Loose M6 screws lie in a V-shaped basket and must slide to a slot along its bottom, where a 15 mm thick scoop swings up through them. This is one sloping side; 40 a year, two per feeder. Datum: the scoop's middle plane (y 0), the basket's middle lengthwise (x 0), and z square to its length. In the feeder the basket leans 22 degrees lengthwise. The slope's surface ends at the slot at z 12, with 1 mm of play beside the scoop. The support plate's inner face is at y 110. M4 x 10 screws come through its 6 mm thickness at x ±160, z 45. The low end butts against an end plate at 169.5 mm. At the high end a gate crosses the slope, 141 mm from the middle at the slot and 167 at the outside. Each side carries about 4 kg of screws, which slide on it all day.

Sliding screws would soon wear off paint and leave rust among the stock, so I use bare 304 stainless.

The slope is 28 degrees across the basket. With the lengthwise lean of 22 its steepest line falls at 35 degrees, whose tangent is 0.70. Screws with their usual film of oil or wax have a friction of 0.1 to 0.2 on steel, so they keep moving. Clean dry steel can reach 0.8 at rest, so degreased screws may hang on the slope and must be tried before they are used. From the slot edge at y 8.5, z 12 the slope reaches z 66 at the support. There the sheet is folded down into a 28 mm flange that lies flat on the support plate.

The thickness comes from the fixing. An M4 x 10 screw has 4 mm left after the support, and 3 mm sheet gives it about four turns of thread, so no nut is needed. The load is only some 40 N.

The piece is 339 mm long, which just reaches past the gate's inner face at the outer edge. Both threads lie 160 mm from its middle, so the same piece, turned end for end, makes the other side. It is laser cut and folded once.

The part in FreeCAD (millimetres):

```python
"""Basket half. Both sides are the same piece, turned end for end."""

from math import radians, tan
import FreeCAD as App
import Part
from FreeCAD import Vector

X = Vector(1, 0, 0)
Y = Vector(0, 1, 0)
BOTH = (-1, 1)
SUPPORT_Y = 110
SCOOP_T = 15
SCOOP_GAP = 1
BASKET_X, BASKET_T, BASKET_FLOOR, BASKET_V, BASKET_FLANGE = (-231, 108), 3, 12, 28, 28
BASKET_SLOT = SCOOP_T / 2 + SCOOP_GAP
BASKET_RIM = BASKET_FLOOR + (SUPPORT_Y - BASKET_SLOT) * tan(radians(BASKET_V))
BASKET_SCREWS = [(sum(BASKET_X) / 2 + s * 160, BASKET_RIM - 21) for s in BOTH]


def tap(shape, points, way, m, depth):
    """Thread right through."""
    return shape.cut([Part.makeCylinder(m / 2, depth, p, way) for p in points])


def bent(x, path, thickness, width):
    """Sheet that is folded along path; the metal lies on the left of it."""
    path = [Vector(x, y, z) for y, z in path]
    ways = [(b - a).normalize() for a, b in zip(path, path[1:])]
    right, left, folds = [], [], []
    for corner, into, out in zip(path, ways[:1] + ways, ways + ways[-1:]):
        turn = into.cross(out).x
        other = corner + X.cross(into + out) * (thickness / (1 + into.dot(out)))
        right.append(corner)
        left.append(other)
        if abs(turn) > 1e-6:
            outer, inner = (corner, other) if turn > 0 else (other, corner)
            folds += [(outer, 2 * thickness), (inner, thickness)]
    sheet = Part.Face(Part.makePolygon(right + left[::-1] + right[:1])).extrude(X * width)
    for corner, radius in folds:
        centre = corner + X * (width / 2)
        edges = [e for e in sheet.Edges if (e.CenterOfMass - centre).Length < 1e-3]
        sheet = sheet.makeFillet(radius, edges)
    return sheet


length, middle = BASKET_X[1] - BASKET_X[0], sum(BASKET_X) / 2
p = bent(-length / 2, [(SUPPORT_Y, BASKET_RIM - BASKET_FLANGE), (SUPPORT_Y, BASKET_RIM), (BASKET_SLOT, BASKET_FLOOR)], BASKET_T, length)
p = tap(p, [Vector(x - middle, SUPPORT_Y, z) for x, z in BASKET_SCREWS], -Y, 4, BASKET_T)

result = p
Part.show(result)
```
